Each side of a robot arm's elbow turns on a flanged ball bearing, 4 × 11 × 4 mm, and an M4 screw tightened to 1 N m clamps its inner ring towards the upper arm, across a 3.5 mm gap that this part must fill. The inner ring's face is 6.7 mm across, with the shield and the turning outer ring beyond it; the arm's aluminium face has a 5.4 mm hole round the screw. Riding on the screw, the part goes in from outside through the bearing's 11 mm seat, and 4,000 are needed a year.

The two ends ask for different diameters. At the bearing, only the inner ring may be touched, so a land 6 mm across and 0.5 mm high stands proud there. At the arm, a 6 mm end would barely bridge the 5.4 mm hole, so the body is 8 mm.

The screw pulls with about 1 / (0.2 × 0.004) = 1,250 N. That presses the land with 87 MPa and the arm's aluminium with 62 MPa, which brass and sheet both bear.

The length is 3.5 mm and the bore 4.2 mm, free on the screw. The arm's end has a 0.3 mm chamfer, which leads the spacer through the bearing seat. Free-cutting brass bar lets the lathe face, step, drill and part off each piece in one run. The spacers are nickel-plated.

The part in CadQuery (millimetres):

```python
"""Elbow spacer."""

import cadquery as cq

M2, M3, M4 = 2, 3, 4
CLEAR = {M2: 2.2, M3: 3.4, M4: 4.2}
LEAD_IN = 0.3
ELBOW_BEARING = (4, 11, 4, 12.5, 1)  # F694
ARM_W = 26
BOX_W = 39
ELBOW_SPACER_D, ELBOW_LAND = 8, (6, 0.5)  # the land bears on the inner ring alone
ELBOW_SPACER_L = BOX_W / 2 + ELBOW_BEARING[4] - ELBOW_BEARING[2] - ARM_W / 2


def turned(*profile):
    """A solid of revolution about z through (diameter, z) points."""
    return (
        cq.Workplane("XZ")
        .polyline([(d / 2, z) for d, z in profile])
        .close()
        .revolve(360, (0, 0, 0), (0, 1, 0))
    )


def spacer_profile(bore, outside, length, land):
    """From the bearing's inner ring to the chamfered end, which leads the way through the bearing's seat."""
    c = LEAD_IN
    start = [(land[0], 0), land, (outside, land[1])]
    return [(bore, 0), *start, (outside, length - c), (outside - 2 * c, length), (bore, length)]


ELBOW_SPACER = spacer_profile(CLEAR[M4], ELBOW_SPACER_D, ELBOW_SPACER_L, ELBOW_LAND)

result = turned(*ELBOW_SPACER)
```
